Behind a sliding pad in a vessel clamp stands a stack of disc springs. This part keeps the stack in line and stops the pad before the springs are pressed flat.

- Eight disc springs, 16 mm outside, 8.2 mm bore, 0.6 mm thick, stacked by turns; fitted length 7.84 mm.
- A 1.6 mm washer with an 8.4 mm bore lies between them and the pad.
- The pad's flat back has a blind hole, 8.2 mm across and 4.5 mm deep, in line with the stack.
- From rest the pad may move back 2.1 mm, and no more.
- Behind the stack, 2 mm remain to an aluminium wall, which takes 380 N in use.
- Nothing else holds the part; it goes in with the springs.
- 200 a year.

A headed pin does both jobs. The shank is 8 mm across, which leaves 0.2 mm in the springs' bores and in the pad's hole. At rest it reaches 2.4 mm into that hole, so after 2.1 mm the hole's floor meets its tip. The stack is then 5.74 mm long, still above the 4.8 mm at which eight discs lie flat.

Washer and springs together take 9.44 mm, which with the 2.4 mm gives a shank of 11.84 mm.

The head is 16 mm across, as wide as the discs, and 2 mm thick. It spreads the 380 N over about 190 mm² of the aluminium wall, about 2 MPa, where a disc's bare edge would dig in.

I turn it from stainless bar, shank first, with a 0.4 mm chamfer on the tip to lead it into the springs. The springs' own force keeps it seated.

The part in OpenSCAD (millimetres):

```openscad
// Spring guide. The sprung pad meets its tip before the discs lie flat

$fn = 96;

VEE_HOLE = [8.2, 4.5];
VEE_TRAVEL = 2.1;
DISC = [16, 8.2, 0.6];
DISCS = 8;
DISC_FITTED = 0.98;
DISC_WASHER_T = 1.6;
GUIDE_HEAD_T = 2;
TIP_CHAMFER = 0.4;
HEAD_CHAMFER = 0.3;

STACK_L = DISC_WASHER_T + DISCS * DISC_FITTED;

d = VEE_HOLE[0] - 0.2;
tip = VEE_TRAVEL - VEE_HOLE[1];
top = STACK_L + GUIDE_HEAD_T;

module guide() {
    rotate_extrude()
        polygon([
            [0, tip],
            [d / 2 - TIP_CHAMFER, tip],
            [d / 2, tip + TIP_CHAMFER],
            [d / 2, STACK_L],
            [DISC[0] / 2, STACK_L],
            [DISC[0] / 2, top - HEAD_CHAMFER],
            [DISC[0] / 2 - HEAD_CHAMFER, top],
            [0, top]
        ]);
}

guide();
```
